Between a drone's flat fuselage side and its wing root there is a gap to be faired. This part closes the rear portion on the left; another piece covers the front.

Distances run outwards from the centreline, aft from the joint with the front piece, and up from the main spar's axis.
- The plywood side frame's outer face is at 95. The body's profile there runs from 118 down to 56 up at the joint, and closes 309 aft.
- The wing root is at 185. The wing's section there has a 326 chord, is 15% thick and ends 188 aft.
- A 14 mm spar passes 107 aft and 7.5 down.
- Leads run lengthwise inside, and some turn out into the wing.
- A belly door's edge comes to 86 out, from the joint to 136 aft, and another belly skin follows at 139; the frame's foot above it stands 1.7 over the belly.
- It carries air loads only. Two a year.

This is a fairing with awkward edges and no real load, so mass and fit decide. I sinter it in PA12: the double-tapered skin then needs no mould, and the spar sleeve and glue flanges grow with it.

Straight lines join the body's profile to a wing section of 340 chord, which is reached at 166 out. From there a short collar fades into the wing's own section at the root, so the two meet flush. Kept up to the root, the 340 section would not cover the wing all round: from about 50 aft the wing's underside would stand below it, by nearly 4 at the wing's trailing edge. On top it would stand above the wing, by about 2 at the joint and 8 at the wing's trailing edge. The front piece must fade in the same way over its last 19, or a step is left across the flow at the joint. I ask its designer for that: at the joint, its root end comes down by 1.8 on top and up by 0.6 underneath. The skin is 0.85 to 1.2 thick at the collar, thinnest underneath at the rear, about 1.1 on the slope and 1.2 along the flat belly. Against the side frame I leave only a narrow flange round the edge for glue, and open the rest for the leads. The joint with the front piece is a 1 mm wall, also opened in the middle. The root rib has a window ahead of the spar's 14.3 bore, where leads turn into the wing, and a 6 mm hole behind it that lets powder out.

A 1.7 thick lip runs under the frame's foot, from 88 out. It closes the belly beside the door and leaves about 2 for the door to move.

CAD program (build123d, mm):

```python
"""Left rear cheek.

x counts outwards from the centreline and z up from the main spar's axis. y runs aft, with the joint to the front piece at 116.
"""

import math
from functools import cache
from build123d import *

RIB = 1.0
WALL = 1.2  # fuselage
EDGE = 1.2  # blunt trailing edges
BOND = 0.3  # glue gap round a tube, on the diameter
SLIDE = 0.5  # gap between the belly's skin and the frame's foot
ROOT, KINK, TIP = 185, 705, 1195
ROOT_FOIL = (-22, -12, 326, 0.15, 0.072, 2.4)
KINK_FOIL = (8, -14, 272, 0.15, 0.076, 2.9)
TIP_FOIL = (74, -14, 178, 0.15, 0.085, 2.4)
SPAR_Y = 100
SPAR_D = 25
REAR_Y = 223
REAR_Z = -7.5
REAR_D = 14
SPARS = ((SPAR_Y, 0, SPAR_D), (REAR_Y, REAR_Z, REAR_D))
RIB_WINDOW_END = 172
POWDER_D = 6
RIDGE, CREASE, COLLAR = 14, 95, 166
KEEL_HULL = (-212, -28, 440, 5, 92, 138, 5)
CREASE_HULL = (-147, -19, 425, -15, 74, 130, 5)
COLLAR_FOIL = (-24, -12, 340, 0.15, 0.068, 1.9)
BELLY = -118
FLOOR_Z = BELLY + WALL
FRAME_FOOT = FLOOR_Z + SLIDE
SEAM, HATCH_END = 116, 254.8  # y of the joint with the front piece, and of the lip's rear end
DOOR_X = 79
ROD_Y, ROD_D, ROD_ENTRY = -43, 12, 139
ADD = Mode.ADD
CUT = Mode.SUBTRACT
BASE = (Align.CENTER, Align.CENTER, Align.MIN)
FAR = 2000
SIDES = (1, -1)


def tan(a):
    return math.tan(math.radians(a))


def around(middle, size):
    return middle - size / 2, middle + size / 2


def block(xs, ys, zs, mode=ADD, frame=Plane.XY):
    """A box between two values on each axis."""
    with Locations(frame.location * Pos(sum(xs) / 2, sum(ys) / 2, sum(zs) / 2)):
        Box(*(abs(b - a) for a, b in (xs, ys, zs)), mode=mode)


def rod(a, b, d, mode=ADD, frame=Plane.XY):
    """A boss or a bore from one point to another."""
    a, b = (frame.from_local_coords(Vector(p)) for p in (a, b))
    with Locations(Plane(a, z_dir=b - a).location):
        Cylinder(d / 2, (b - a).length, align=BASE, mode=mode)


def outline(plane, *runs):
    """A face from runs of points: two make a line, three an arc, more a spline. Lines close the gaps between them."""
    runs = [[plane.from_local_coords(Vector(p)) for p in run] for run in runs]
    edges = []
    for run, after in zip(runs, runs[1:] + runs[:1]):
        if len(run) == 2:
            edges.append(Edge.make_line(*run))
        elif len(run) == 3:
            edges.append(Edge.make_three_point_arc(*run))
        elif len(run) > 3:
            edges.append(Edge.make_spline(run, parameters=list(range(len(run)))))
        if (after[0] - run[-1]).length > 1e-6:
            edges.append(Edge.make_line(run[-1], after[0]))
    return Face(Wire(edges))


def corners(plane, points, radius=0):
    face = outline(plane, *[[p] for p in points])
    return face.fillet_2d(radius, face.vertices()) if radius else face


def at_x(x):
    return Plane.YZ.offset(x)


def at_y(y):
    return Plane.XZ.offset(-y)


def foil(nose_y, nose_z, chord, thick, camber=0, incidence=0, share=1):
    """NACA four-digit thickness on a parabolic camber line, over that share of its chord."""
    def point(u):
        s = share * u * u
        half = 5 * thick * chord * (0.2969 * math.sqrt(s) - 0.126 * s - 0.3516 * s**2 + 0.2843 * s**3 - 0.1036 * s**4) + s * EDGE / 2
        return Vector(nose_y + chord * s, nose_z + chord * s * (4 * camber * (1 - s) - tan(incidence)) + math.copysign(half, u))
    return point


def hull(nose_y, nose_z, tail_y, tail_z, back, belly, fullness):
    """A thick section whose belly is fullest at the belly door."""
    def swell(s, full):
        return math.sqrt(s) * (1 - s) * (1 + full * s)
    halves = [(height / max(swell(k / 100, full) for k in range(100)), full) for height, full in ((back, 0.4), (-belly, fullness))]

    def point(u):
        s, (height, full) = u * u, halves[u < 0]
        return Vector(nose_y + (tail_y - nose_y) * s, nose_z + (tail_z - nose_z) * s + height * swell(s, full) + math.copysign(s * EDGE / 2, u))
    return point


def blend(a, b, share):
    return lambda u: a(u) * (1 - share) + b(u) * share


def inset(profile, u, wall):
    along = (profile(u + 1e-4) - profile(u - 1e-4)).normalized()
    return profile(u) + Vector(along.Y, -along.X) * wall


def skin_at(profile, y, side, wall=0):
    """The point at y on the upper (1) or lower (-1) side."""
    return inset(profile, side * math.sqrt((y - profile(0).X) / (profile(1).X - profile(0).X)), wall)


def section(plane, profile, wall=0, end=None, steps=14):
    end = end or (0.98 if wall else 1)
    return outline(plane, [inset(profile, end * k / steps, wall) for k in range(steps, -steps - 1, -1)])


def wing(x):
    if x <= KINK:
        return blend(foil(*ROOT_FOIL), foil(*KINK_FOIL), (x - ROOT) / (KINK - ROOT))
    return blend(foil(*KINK_FOIL), foil(*TIP_FOIL), (x - KINK) / (TIP - KINK))


@cache
def fuselage(x):
    if abs(x) <= CREASE:
        out = x * x / (2 * RIDGE) if abs(x) < RIDGE else abs(x) - RIDGE / 2
        return blend(hull(*KEEL_HULL), hull(*CREASE_HULL), out / (CREASE - RIDGE / 2))
    if abs(x) <= COLLAR:
        return blend(hull(*CREASE_HULL), foil(*COLLAR_FOIL), (abs(x) - CREASE) / (COLLAR - CREASE))
    # The collar fades into the wing's own section, to meet it flush
    return blend(foil(*COLLAR_FOIL), foil(*ROOT_FOIL), (abs(x) - COLLAR) / (ROOT - COLLAR))


def hull_z(x, y, side=1):
    return skin_at(fuselage(x), y, side).Y


DOOR_OPENING = DOOR_X + 9


def rib_windows(x, profile, spans, margin=4, depth=RIB + 0.5):
    """Ways for cables and powder through the rib at x."""
    faces = [corners(at_x(x), [skin_at(profile, y, side, margin) for side, ys in ((1, (a, (a + b) / 2, b)), (-1, (b, a))) for y in ys], 2.5) for a, b in spans]
    extrude(faces, depth, both=True, mode=CUT)


def on_camber(x, y):
    return Vector(x, y, sum(skin_at(wing(x), y, side).Y for side in SIDES) / 2)


def wing_windows(x, thick=RIB, solid=()):
    """A way into each cell of the wing. solid: a stretch of the rib that carries something."""
    nose, reach = wing(x)(0).X, Vector(thick + 0.5, 0, 0)
    ys = [*(nose + 18, SPAR_Y - 18) * (nose < 50), SPAR_Y + 18, *solid, REAR_Y - 14 if x < KINK else RIB_WINDOW_END]
    rib_windows(x, wing(x), list(zip(ys[::2], ys[1::2])), depth=reach.X)
    for y in [(nose + SPAR_Y) / 2] * (nose >= 50) + [REAR_Y + 15] * (x < KINK):
        rod(on_camber(x, y) - reach, on_camber(x, y) + reach, POWDER_D, CUT)


def side_outline(plane, margin):
    """The side frame's edge; with a wider margin, the opening in a cheek's flange."""
    crease, low = fuselage(CREASE), FRAME_FOOT + margin

    def top(*ys):
        return [skin_at(crease, y, 1, 4 + margin) for y in ys]

    def under(y):
        return [skin_at(crease, y, -1, 2.5 + margin)]
    return outline(plane, top(-105 + margin, -60, 0), top(0, 60, 140), top(140, 250, 352 - margin), under(352 - margin), under(315), [(280, low)], [(40, low)], under(-40), under(-105 + margin))


@cache
def cheek_skin():
    """The side facet and the wing's root collar."""
    with BuildPart() as room:
        # Deeper at the collar, whose fade thins the skin underneath
        loft([section(at_x(x - 0.7), fuselage(x), wall, 0.975, 18) for x, wall in ((CREASE + 2, 0.9), (COLLAR, 1), (ROOT - 0.5, 1))], ruled=True)
        block((-FAR, FAR), (-FAR, FAR), (-FAR, FLOOR_Z), CUT)
        block((0, FAR), around(SEAM, 2 * RIB), (-FAR, FAR), CUT)
        for y, z, d in SPARS:
            rod((COLLAR + 2, y, z), (FAR, y, z), d + BOND + 2 * WALL, CUT)
        block((ROD_ENTRY - 8, ROD_ENTRY), around(ROD_Y, ROD_D + 7), (-9, 80), CUT)
    with BuildPart() as cheek:
        loft([section(at_x(x), fuselage(x), steps=18) for x in (CREASE, COLLAR, ROOT)], ruled=True)
        block((-FAR, FAR), (-FAR, FAR), (-FAR, BELLY), CUT)
        add(room.part, mode=CUT)
        extrude(side_outline(at_x(CREASE), 7), 1.5, both=True, mode=CUT)
        inner, outer = CREASE + 6, COLLAR - 10
        extrude(corners(at_y(SEAM), [(x, hull_z(x, SEAM, side) - side * gap) for x, side, gap in ((inner, 1, 6), (outer, 1, 6), (outer, -1, 12), (inner, -1, 26))], 4), 2, both=True, mode=CUT)
        for y, z, d in SPARS:
            rod((COLLAR - 10, y, z), (FAR, y, z), d + BOND, CUT)
        wing_windows(ROOT)
    return cheek.part


@cache
def make_left_rear_cheek():
    skin = cheek_skin()
    with BuildPart() as cheek:
        add(skin)
        block((0, FAR), (-FAR, SEAM), (-FAR, FAR), CUT)
        # A lip under the side frame, beside the door
        block((DOOR_OPENING, CREASE + 0.5), (SEAM, HATCH_END), (BELLY, FRAME_FOOT))
    return cheek.part


result = make_left_rear_cheek()
```
